The forearm of a milling robot has a sight hole, through which a fitter checks a shaft joint and its seal. Cover that hole.

- The forearm is a tube of 118 mm outside radius here. Datum: an M6 thread, square to the tube's surface, in a flat spot 17.6 mm across that lies 1 mm below the surface.
- The hole is 14 mm across, its centre 20 mm from the thread along the tube.
- On the other side of the thread the tube ends at a flanged joint, 40 mm away. Stay clear of it.
- Keep chips out; a dust-tight seal isn't asked for.
- Hoses and cables may brush over the cover and must not catch.
- It comes off with one hand tool, often, and must survive being dropped.
- 5 to 40 °C. 1,000 a year.

One M6 thread is offered, so the cap is round and held at its centre. The hole's far edge lies 27 mm from the screw. An outside of about 70 mm with a 2.5 mm wall, 2.2 mm on the dome's slope, covers it, and stays 5 mm short of the flanged joint.

The outside is a low dome, 18 mm high with a flat crown, so hoses slide over it. The rim is cut to a radius of 119 mm and follows the tube with a 1 mm gap. That keeps the rim from resting on the tube: the screw's force goes down a central pillar, 11 mm across at its foot, onto the flat spot. The gap alone would stop only chips thicker than 1 mm, and most milling chips are thinner. So a self-adhesive foam ring on the tube closes it under the rim, 62 mm inside, 72 mm outside and 2 mm thick. The rim squeezes it to 1 mm, and it ends 4 mm short of the flanged joint. Fine dust may still get in.

The screw sits in a recess 12 mm across and 5 mm deep in the crown. A socket head and its washer would be 7.6 mm high and stand 2.6 mm proud, where a hose could catch. So the screw is an M6 button head (ISO 7380-1), 3.3 mm high, which makes 4.9 mm with the 1.6 mm washer and stays just below the crown. The pillar widens there, to leave about 2.5 mm round the recess.

ABS takes knocks, and injection moulding forms dome, saddle and pillar in one shot. Recess and screw hole are tapered to release.

The part in build123d (millimetres):

```python
"""Inspection cap. The origin is on the thread's axis at the tube's surface, 1 mm above the flat spot; x runs along the tube and z outward."""

import math
from functools import cache
from build123d import *

CUT = Mode.SUBTRACT
WAYS = {"+X": (1, 0, 0), "-X": (-1, 0, 0), "+Y": (0, 1, 0), "-Y": (0, -1, 0), "+Z": (0, 0, 1), "-Z": (0, 0, -1)}
CLEARANCE = {3: 3.4, 4: 4.5, 5: 5.5, 6: 6.6, 8: 9, 10: 11, 12: 13.5, 16: 17.5, 24: 25}  # ISO 273


def facing(way, x=0, y=0, z=0):
    """The plane through a point that looks along one of the six ways."""
    return Plane((x, y, z), x_dir=WAYS["+X" if "Z" in way else "+Z"], z_dir=WAYS[way])


DRAFT = 2
SPY_D = 70
SPY_HIGH = 18
TUBE_R = 118


def outline(points):
    """The face inside corners (u, v), or (u, v, radius) where they are rounded; a hollow curve may have a negative radius."""
    spots, runs = [Vector(p[0], p[1]) for p in points], []
    for k, point in enumerate(points):
        here = spots[k]
        if len(point) < 3:
            runs.append([here])
            continue
        back, on = (spots[k - 1] - here).normalized(), (spots[(k + 1) % len(spots)] - here).normalized()
        half = math.acos(back.dot(on)) / 2
        reach = abs(point[2]) / math.tan(half)
        runs.append([here + back * reach, here + (back + on).normalized() * abs(point[2]) * (1 / math.sin(half) - 1), here + on * reach])
    edges = []
    for run, following in zip(runs, runs[1:] + runs[:1]):
        if len(run) == 3:
            edges.append(Edge.make_three_point_arc(*run))
        if (following[0] - run[-1]).length > 1e-6:
            edges.append(Edge.make_line(run[-1], following[0]))
    return Face(Wire(edges))


def turn(points, at=Plane.XY, mode=Mode.ADD):
    """Revolves a half section of (radius, z) corners about the plane's z."""
    return revolve(at.location * Plane.XZ.location * outline(points), Axis(at.origin, at.z_dir), mode=mode)


def boss(d, height, at=Plane.XY, mode=Mode.ADD, angle=0, stock=0):
    """A round pad or bore, d across at its far end; with an angle it is wider at its plane. Machining stock carries it on."""
    slope = math.tan(math.radians(angle))
    return turn([(0, 0), (d / 2 + abs(height) * slope, 0), (d / 2 - stock * slope, height + stock), (0, height + stock)], at, mode)


def dome(d, high, flat, wall=0, below=0):
    """Half section of a domed cap with a flat crown, or with a wall the room under it."""
    return [(0, -below), (d / 2 - wall + below * 0.05, -below), (d / 2 - wall - 0.4, 0.34 * high - wall / 2, 0.2 * high - wall / 2), (flat / 2, high - wall, 0.4 * d), (0, high - wall)]


@cache
def saddle():
    """The arm's tube under the small cap, with the cap's gap, which a foam ring closes."""
    with BuildPart() as tube:
        boss(2 * TUBE_R + 2, 160, facing("+X", -80, 0, -TUBE_R))
    return tube.part


@cache
def cap_outside():
    with BuildPart() as cap:
        turn(dome(SPY_D, SPY_HIGH, 30, below=8))
        boss(12, -5, Plane.XY.offset(SPY_HIGH), CUT, DRAFT)  # hides an M6 button head and its washer
    return cap.part


@cache
def cap_room():
    with BuildPart() as room:
        turn(dome(SPY_D, SPY_HIGH, 30, 2.5, 8))
        add(saddle())
        turn([(0, -1), (5.5, -1), (6, SPY_HIGH - 8), (8.4, SPY_HIGH - 7), (8.7, SPY_HIGH), (0, SPY_HIGH)], mode=CUT)
        boss(CLEARANCE[6], SPY_HIGH - 3, Plane.XY.offset(-2), angle=0.6)
    return room.part


@cache
def make_inspection_cap():
    with BuildPart() as cap:
        add(cap_outside())
        add(cap_room(), mode=CUT)
    return cap.part


result = make_inspection_cap()
```
